A wire eye that guides a mower's starter rope is clamped to a 22 mm handle tube, and this is the knob that clamps it by hand from the tube's inner side. Taking that side of the tube as datum, the eye's 1/4-20 threaded shank stands 13.6 mm proud of it. The knob turns on this thread with a finger torque of about 1 N m, must hold against the jerk of the rope, and lives outdoors; 200,000 a year.

Plastic threads would wear and strip under repeated clamping, so I mould PA6 round a standard 1/4-20 steel nut, 11.1 mm across flats. The hexagon carries the torque.

A 4 mm floor lies between nut and tube. Clamping squeezes this floor rather than pulling the nut out of the plastic. Above the nut a narrow ring, 1.5 mm high, covers its corners and keeps it in when the knob is loose.

The bore is 8 mm, clear of the thread, and open at the top. The knob is 15 mm high, so the 13.6 mm of shank ends inside it and can't scratch a hand.

Four lobes, 4 mm thick, reach 33 mm across. At 1 N m two fingers on opposite lobes, pressing about 12.5 mm from the axis, push with about 40 N each. The lobes start 5 mm above the tube to leave room for fingertips, and have 1° of draft.

The part in CadQuery (millimetres):

```python
"""Guide knob."""

import math

import cadquery as cq

quarter = 6.35

knob_floor = 4
lobe_z = 5

insert_h = 0.85 * quarter
bore = 8

top = knob_floor + insert_h

base = (
    cq.Workplane("XZ")
    .polyline([(0, 0), (8.4, 0), (8.8, lobe_z), (0, lobe_z)])
    .close()
    .revolve(360, (0, 0, 0), (0, 1, 0))
)

# One outline: a round core with four round-ended lobes
core_r = 8.8
lobe_r = 2
lobe_end = 11 + 11 / 2
neck = math.sqrt(core_r**2 - lobe_r**2)
diagonal = core_r * math.sqrt(0.5)

grip = cq.Workplane("XY", origin=(0, 0, lobe_z)).moveTo(neck, -lobe_r)
for c, s in [(1, 0), (0, 1), (-1, 0), (0, -1)]:
    lobe = [
        (lobe_end - lobe_r, -lobe_r),
        (lobe_end, 0),
        (lobe_end - lobe_r, lobe_r),
        (neck, lobe_r),
        (diagonal, diagonal),
        (lobe_r, neck),
    ]
    p = [(c * x - s * y, s * x + c * y) for x, y in lobe]
    grip = (
        grip.lineTo(*p[0])
        .threePointArc(p[1], p[2])
        .lineTo(*p[3])
        .threePointArc(p[4], p[5])
    )
grip = grip.close().extrude(10, taper=1)

hexagon = (
    cq.Workplane("XY", origin=(0, 0, knob_floor))
    .polygon(6, 11.1 / math.cos(math.radians(30)))
    .extrude(insert_h)
)

stepped_bore = (
    cq.Workplane("XZ")
    .polyline([
        (0, 0),
        (bore / 2, 0),
        (bore / 2, top),
        (4.6, top),
        (4.7, top + 1.5),
        (6.4, top + 1.5),
        (6.6, 15),
        (0, 15),
    ])
    .close()
    .revolve(360, (0, 0, 0), (0, 1, 0))
)

result = base.union(grip).cut(hexagon).cut(stepped_bore)
```
